On the nose of a cargo drone, a satellite receiver with a compass needs a cover that also holds it at least 20 mm above the nose's flat top, away from supply leads. Taking the nose's front edge and top face as datum, the top is 46 mm wide at the front, 84 mm wide 16 mm back and 92 mm wide 78 mm back, with M3 threads at (±34, 42) and (±29, 21) and a lead rising at (0, 31). The receiver is 40 x 30 x 10 mm with a 4 mm high aerial on top, and hangs by two M3 screws 32 mm apart through ears 3 mm thick; it flies in rain and sun, and we build 100 a year.

The cover has to let radio signals through, so it is plastic. At 100 a year I print it in PA12 and paint it, with no mould to pay for.

A 7 mm deck follows the nose's outline. Its four screw heads sink 4 mm, leaving 3 mm of nylon under each. A box 46 x 37 mm outside rises from the deck to 43 mm. Its 2 mm walls leave 1 mm at the receiver's ends and 1.5 mm along its sides.

Two 8 mm bosses hang from the roof and take heat-set inserts. They put the receiver's underside 24 mm above the nose, and leave 3 mm over its aerial. Behind the box the deck is hollowed to a 2 mm roof. Outer top edges are broken by 1 mm.

The part in build123d (millimetres):

```python
"""Nose housing. Deck and cap over the satellite receiver.

The nose's front edge is at y = -268 and its top face at z = 26; +y runs back.
"""

from build123d import *

Z = Vector(0, 0, 1)
CUT = Mode.SUBTRACT
CLEAR = {3: 3.4, 4: 4.5}  # clearance holes
INSERT_D = 4
INSERT_L = 5
NOSE_HALF = [(23, -268), (42, -252), (46, -190)]
NOSE_Z = (19.5, 26, 33, 69)
NOSE_BOX, NOSE_BOX_Y, NOSE_WALL, NOSE_ROUND = (46, 37), -249.5, 2, 1
NOSE_SCREWS = [(s * x, y) for s in (1, -1) for x, y in ((34, -226), (29, -247))]
GNSS_SIZE, GNSS_HOLE_X, GNSS_Z = (40, 30, 10), 16, 50


def pegs(points, way, d, length, mode=Mode.ADD):
    """Round bosses that start at the points and run along way."""
    add([Solid.make_cylinder(d / 2, length, Plane(Vector(p), z_dir=way)) for p in points], mode=mode)


def holes(points, way, d, depth):
    pegs(points, way, d, depth, CUT)


def block(xs, ys, zs, mode=Mode.ADD):
    (x0, x1), (y0, y1), (z0, z1) = sorted(xs), sorted(ys), sorted(zs)
    add(Solid.make_box(x1 - x0, y1 - y0, z1 - z0, Plane((x0, y0, z0))), mode=mode)


def prism(sketch, start, end, mode=Mode.ADD, on=Plane.XY):
    extrude(on.offset(start) * sketch, end - start, dir=on.z_dir, mode=mode)


def shape(points, radius=0, inset=0):
    with BuildSketch() as flat:
        with BuildLine():
            Polyline(*points, close=True)
        make_face()
        if inset:
            offset(amount=-inset, kind=Kind.INTERSECTION)
        if radius:
            fillet(flat.vertices(), radius)
    return flat.sketch


def panel(xs, ys, radius=0):
    return shape([(xs[0], ys[0]), (xs[1], ys[0]), (xs[1], ys[1]), (xs[0], ys[1])], radius)


def span(size, middle=0):
    return middle - size / 2, middle + size / 2


def both_sides(half):
    return half + [(-x, y) for x, y in reversed(half)]


def level(points, z):
    return [(x, y, z) for x, y in points]


GNSS_SCREWS = [(s * GNSS_HOLE_X, NOSE_BOX_Y) for s in (1, -1)]

_, foot, deck, top = NOSE_Z
xs, ys = span(NOSE_BOX[0]), span(NOSE_BOX[1], NOSE_BOX_Y)
with BuildPart() as housing:
    prism(shape(both_sides(NOSE_HALF)), foot, deck)
    chamfer(housing.edges().group_by(Axis.Z)[-1].filter_by(lambda e: e.center().Y > ys[0] + 1), NOSE_ROUND)
    block(xs, ys, (foot, top))
    fillet(housing.edges().group_by(Axis.Z)[-1], NOSE_ROUND)
    block(span(NOSE_BOX[0] - 2 * NOSE_WALL), span(NOSE_BOX[1] - 2 * NOSE_WALL, NOSE_BOX_Y), (foot, top - NOSE_WALL), CUT)
    prism(panel(span(54), (ys[1] + NOSE_WALL, NOSE_HALF[2][1] - 3), 3), foot, deck - NOSE_WALL, CUT)
    seat = GNSS_Z + GNSS_SIZE[2]
    pegs(level(GNSS_SCREWS, seat), Z, 8, top - NOSE_WALL - seat)
    holes(level(GNSS_SCREWS, seat), Z, INSERT_D, INSERT_L + 2)
    holes(level(NOSE_SCREWS, deck), -Z, CLEAR[3], deck - foot)
    holes(level(NOSE_SCREWS, deck), -Z, 8, 4)

result = housing.part
```
